The battery hatch of an outdoor robot needs a cover that one person can take off by hand and that keeps out rain; 200 a year. It closes on a frame whose flat top, taken as z 0, surrounds a 196 × 288 mm opening and reaches 160 mm either side of the middle, from where its sides slope down at 41.6° to z −36; the frame's end walls stand at x ±109. A foam seal between cover and frame is 6 mm high when free and should be squeezed to 4 mm, M6 knobs screw into the slopes at x ±78, z −26, and neighbouring parts begin at x ±113.6.

A cover that follows the frame needs no hinge and sheds water down its sides. It is one 2 mm sheet of 5052, laser-cut, folded over the flat top and both slopes, and powder coated. The top's underside lies at z 4, so the foam is at its set height when the slopes rest on the frame.

Both ends are folded down by 24 mm, with a relief at each corner. These lips stand 1 mm outside the frame's end walls. They keep the lid straight on soft foam and drip outside the frame. The lid is 224 mm long, 1.6 mm short of its neighbours at each end.

Before it is tightened, the lid rides 2 mm high, which shifts its holes 1.3 mm along the slope. The holes are therefore slots, 7 mm wide with 2.5 mm of travel, so that all four knobs start by hand.

The model, in CadQuery:

```python
"""Lid. Its end lips keep it straight on the foam, and shed the rain outside the frame. Its holes run down the slope, so that the knobs start while it still stands high.
The frame's flat top, z 0 in the brief, lies at z 408 here. The deck is the robot's upper body; the frame's slopes lie flush with its sloping sides."""

from math import atan2, cos, sin, tan
import cadquery as cq

DECK_Z, DECK_TOP = 370, 450
DECK_Y = 203
TOP_Y = 113
HOOD_X = 122
HOOD_T = 2
BEND_R = 2
LID_X, LID_Z = 112, 414
LID_LIP = 24
LIP_Y = 150
LIP_RELIEF = 2.5
KNOB_X = 78
KNOB_Z = 382
KNOB_SLOT = 2.5

SLOPE = atan2(DECK_TOP - DECK_Z, DECK_Y - TOP_Y)


def slope_y(z, inset=0):
    """Half the deck's width at z, on a face that lies inset under its skin."""
    return DECK_Y - (z - DECK_Z) / tan(SLOPE) - inset / sin(SLOPE)


# A flat top and two slopes that follow the deck's sides
low = DECK_Z - 1
foot = low - HOOD_T * cos(SLOPE)
under = LID_Z - HOOD_T
half = [
    (slope_y(under), under),
    (slope_y(foot), foot),
    (slope_y(low, -HOOD_T), low),
    (slope_y(LID_Z, -HOOD_T), LID_Z),
]
lid = (
    cq.Workplane("YZ", origin=(-LID_X, 0, 0))
    .polyline(half + [(-y, z) for y, z in reversed(half)])
    .close()
    .extrude(2 * LID_X)
)
lid = lid.edges("|X").edges(">>Z[-2]").fillet(BEND_R)
lid = lid.edges("|X").edges(">Z").fillet(BEND_R + HOOD_T)

# Both ends of the flat top fold down, each between two reliefs
root = LID_X - 2.5 * HOOD_T
bend = HOOD_T + BEND_R
relief = (
    cq.Workplane("XY")
    .box(HOOD_X - root, 2 * (LIP_Y + LIP_RELIEF), HOOD_T, centered=(False, True, False))
    .translate((root, 0, under))
)
lip = (
    cq.Workplane("XZ", origin=(0, LIP_Y, 0))
    .moveTo(root, LID_Z)
    .lineTo(LID_X - bend, LID_Z)
    .tangentArcPoint((LID_X, LID_Z - bend), relative=False)
    .lineTo(LID_X, LID_Z - LID_LIP)
    .lineTo(LID_X - HOOD_T, LID_Z - LID_LIP)
    .lineTo(LID_X - HOOD_T, LID_Z - bend)
    .tangentArcPoint((LID_X - bend, under), relative=False)
    .lineTo(root, under)
    .close()
    .extrude(2 * LIP_Y)
)
lid = lid.cut(relief).cut(relief.mirror("YZ"))
lid = lid.union(lip).union(lip.mirror("YZ"))

# Knob slots, down the slopes
slot_z = KNOB_Z - KNOB_SLOT / 2 * sin(SLOPE)
for side in (-1, 1):
    skin = cq.Plane(
        origin=(0, side * slope_y(slot_z), slot_z),
        xDir=(1, 0, 0),
        normal=(0, side * sin(SLOPE), cos(SLOPE)),
    )
    slots = (
        cq.Workplane(skin)
        .pushPoints([(-KNOB_X, 0), (KNOB_X, 0)])
        .slot2D(KNOB_SLOT + 7, 7, 90)
        .extrude(HOOD_T)
    )
    lid = lid.cut(slots)

result = lid
```
